- The moving wall of a small air pump; it must also seal the chamber's edge.
- Heights are from the joint between the lower body and the chamber plate.
- Edge seat: a recess in the body, 1.2 mm deep, from 14 to 18 mm in diameter, closed by the flat plate above. The plate's opening is 14 mm wide and its roof is 0.9 mm up.
- Rod head at mid-stroke: 4.4 mm across, top at −1.1 mm, on a 3 mm neck between −2.3 and −3.5 mm, where a flat shoulder begins.
- The rod moves 0.5 mm up and down and rocks 1.9° each way, some 4,000 times a minute.
- Pressure: 0.3 bar, either way.
- Wanted: about 0.09 mL a stroke, 20,000 pieces a year.

Flexing 4,000 times a minute calls for a web that bends and hardly stretches. I press the diaphragm in silicone, with a web about 0.5 mm thick that dips 0.5 mm between hub and rim. The dip gives 3.05 mm of rubber over a 2.9 mm span. At full stroke the straight line is 2.95 mm, so there is still slack.

With a hub of 3.8 mm radius and a 7 mm opening, the effective area is 94 mm²; 1 mm of stroke moves 0.094 mL. The hub's top is level with the joint at mid-stroke and stays 0.4 mm off the roof.

The hub buttons over the rod. Its pocket is 4 mm and its neck hole 2.6 mm, both undersize, so no stroke is lost.

The rim fills the recess's depth and carries a narrow bead 0.3 mm proud. Closing the plate squeezes 1.5 mm of rubber by 20%, and the recess leaves 0.4 mm outside for it to spread.

CAD program (FreeCAD, mm):

```python
"""Diaphragm. Drawn at mid-stroke; its hub is buttoned over the rod's head. The joint between body and chamber plate is at z = 16.5 (CHAMBER_Z), not at 0."""

import FreeCAD as App
import Part
from FreeCAD import Vector

CHAMBER_R = 7
RIM_R = 8.6
RIM_H = 1.2
CHAMBER_Z = 16.5
KNOB = [(0, 13), (1.5, 13), (1.5, 14.2), (2.2, 14.2), (2.2, 15), (1.8, 15.4), (0, 15.4)]  # the rod's head
KNOB_SEAT = [(0, 15.4), (1.6, 15.4), (2, 15), (2, 14.45), (1.3, 14.45), (1.3, 13)]  # undersize, so that no stroke is lost

seat, proud = CHAMBER_Z - RIM_H, CHAMBER_Z + 0.3
web = [(3.8, CHAMBER_Z - 0.55), (5.3, CHAMBER_Z - 1.05), (CHAMBER_R - 0.3, CHAMBER_Z - 0.6)]
profile = [*KNOB_SEAT, (3.6, KNOB[0][1]), *web, (CHAMBER_R, seat), (RIM_R, seat), (RIM_R, seat + 0.5), (RIM_R - 0.7, proud), (CHAMBER_R + 0.4, proud),
           (CHAMBER_R, CHAMBER_Z - 0.05), *[(r, z + 0.55) for r, z in web[::-1]], (0, CHAMBER_Z)]
points = [Vector(r, 0, z) for r, z in profile]
face = Part.Face(Part.makePolygon(points + points[:1]))
diaphragm = face.revolve(Vector(0, 0, 0), Vector(0, 0, 1), 360)

result = diaphragm
Part.show(result)
```
